- Carries the electrical devices inside a control cabinet.
- Datum: the panel's middle, seen from the door.
- The cabinet is 497 × 647 mm inside. Wires and cable bends need at least 20 mm all round.
- Four M8 screws hold the panel, 140 mm apart across and 540 mm in height, on sleeves that keep it 10 mm off what lies behind.
- Three device rails, 420 mm long, at 170 mm above, at and 170 mm below the middle. Each has two M4 screws 400 mm apart.
- A transformer, centred 135 mm to the right and 240 mm up, on four M4 screws, 64 × 72 mm.
- About 8 kg of devices. The rails must be earthed through the panel.
- Forty panels a year.

Eight kilograms would let the sheet be thin; the M4 threads do not. At 4 mm there are nearly six turns, so every rail and the transformer screw straight in from the front, with no nuts behind. The 10 mm gap takes the screw ends.

The sheet is galvanised and stays unpainted. Zinc keeps rust off and still conducts, so the rails are earthed by being screwed down, with no scraping of paint.

The outline is 450 × 580 mm with 5 mm corners. It leaves 23.5 mm at the sides and 33.5 mm above and below, and still reaches 14 mm past the transformer's upper screws.

All fourteen holes are laser-cut in one setting: four of 9 mm for the M8 screws, and ten that are then tapped M4, six for the rails and four for the transformer. The part stays flat and needs no bending.

The model, in CadQuery:

```python
"""Mounting panel."""

import cadquery as cq

CLEAR = {3: 3.4, 4: 4.5, 5: 5.5, 6: 6.6, 8: 9, 10: 11, 12: 13.5, 16: 17.5, 20: 22}  # ISO 273
CABINET_BOLTS = (140, 540)
PANEL_W = 450
PANEL_H = 580
PANEL_T = 4
DIN_PITCH = 170
DIN_SCREWS = 400
TRANSFORMER_AT = (135, 240)
TRANSFORMER_SCREWS = (64, 72)

panel = (
    cq.Workplane("XY")
    .box(PANEL_W, PANEL_H, PANEL_T, centered=(True, True, False))
    .edges("|Z")
    .fillet(5)
    .faces(">Z")
    .workplane(origin=(0, 0, 0))
    .rarray(*CABINET_BOLTS, 2, 2)
    .hole(CLEAR[8])
    .faces(">Z")
    .workplane(origin=(0, 0, 0))
    .rarray(DIN_SCREWS, DIN_PITCH, 2, 3)
    .hole(4)
    .faces(">Z")
    .workplane(origin=(*TRANSFORMER_AT, 0))
    .rarray(*TRANSFORMER_SCREWS, 2, 2)
    .hole(4)
)

result = panel
```
